Please draw the shelf for the radio receiver in our model submarine, one a year.

It spans two upright frames, each 2 mm thick, whose facing sides are 53 mm apart. Each frame has a level slot on the centre line, 17.6 mm long overall and 2.2 mm high with fully round ends. The slots' middle is 5 mm above the hull's axis.

The receiver is 28 mm long, 22 mm wide and weighs 9 g. It is stuck on with foam tape. Battery cells lie underneath, their tops 1.3 mm above the axis. The aerial starts here, so metal is unwelcome.

Allow for a finger pressing with 10 N in the middle while the plugs go in. The frames are slid on one after the other and then clamped, and I would like the shelf held by that alone. The space is dry.

A flat strip with a tab at each end is enough: the frames close on it and it can't get out. It is routed from 2 mm phenolic laminate, which is no conductor and fits the 2.2 mm slots with 0.2 mm of play.

The body is 22 mm wide, the receiver's width, and 52.8 mm long between shoulders, so it never holds the frames apart. The tabs are 16 mm wide and reach 1 mm beyond each frame. At that width their square corners still fit in the slots' round ends.

A router can't cut a sharp inside corner. A relief of 1.1 mm radius beside each shoulder lets the shoulder sit flat on the frame and leaves the tab 13.8 mm wide at its neck.

With 10 N at mid-span the bending stress is (10 × 53/4)/(22 × 2²/6) = 9 MPa. The underside lies at 4 mm, which leaves 2.7 mm above the cells.

The part in FreeCAD (millimetres):

```python
"""Receiver deck. Its underside is z = 0, which lies 4 mm above the hull's axis.

Stations (x) run from the stern to the bow; each frame (rib) is given by its aft side.
"""

import FreeCAD as App
import Part
from FreeCAD import Vector

RIB_T = 2
BATTERY_RIB_X, FRONT_RIB_X = 461, 516
SLOT_PLAY = 0.2
DECK_W = 22
TAB_W = 16
ROUTER_R = 1.1  # inside corners of routed sheet


def strip_side(side):
    """The edges of one long side (side = -1 or 1), from stern to bow, with the cutter's relief in each inside corner."""
    tab_y, deck_y = side * TAB_W / 2, side * DECK_W / 2
    relief_y = side * (TAB_W / 2 - ROUTER_R)
    aft_relief = Part.Arc(
        Vector(aft - 2 * ROUTER_R, tab_y, 0),
        Vector(aft - ROUTER_R, relief_y, 0),
        Vector(aft, tab_y, 0),
    )
    fore_relief = Part.Arc(
        Vector(fore, tab_y, 0),
        Vector(fore + ROUTER_R, relief_y, 0),
        Vector(fore + 2 * ROUTER_R, tab_y, 0),
    )
    return [
        Part.makeLine(Vector(stern_end, tab_y, 0), Vector(aft - 2 * ROUTER_R, tab_y, 0)),
        aft_relief.toShape(),
        Part.makeLine(Vector(aft, tab_y, 0), Vector(aft, deck_y, 0)),
        Part.makeLine(Vector(aft, deck_y, 0), Vector(fore, deck_y, 0)),
        Part.makeLine(Vector(fore, deck_y, 0), Vector(fore, tab_y, 0)),
        fore_relief.toShape(),
        Part.makeLine(Vector(fore + 2 * ROUTER_R, tab_y, 0), Vector(bow_end, tab_y, 0)),
    ]


aft, fore = BATTERY_RIB_X + RIB_T + SLOT_PLAY / 2, FRONT_RIB_X - SLOT_PLAY / 2
stern_end, bow_end = BATTERY_RIB_X - 1, FRONT_RIB_X + RIB_T + 1

bow_edge = Part.makeLine(Vector(bow_end, -TAB_W / 2, 0), Vector(bow_end, TAB_W / 2, 0))
stern_edge = Part.makeLine(Vector(stern_end, TAB_W / 2, 0), Vector(stern_end, -TAB_W / 2, 0))
outline = Part.Wire(strip_side(-1) + [bow_edge] + strip_side(1)[::-1] + [stern_edge])
deck = Part.Face(outline).extrude(Vector(0, 0, RIB_T))

result = deck
Part.show(result)
```
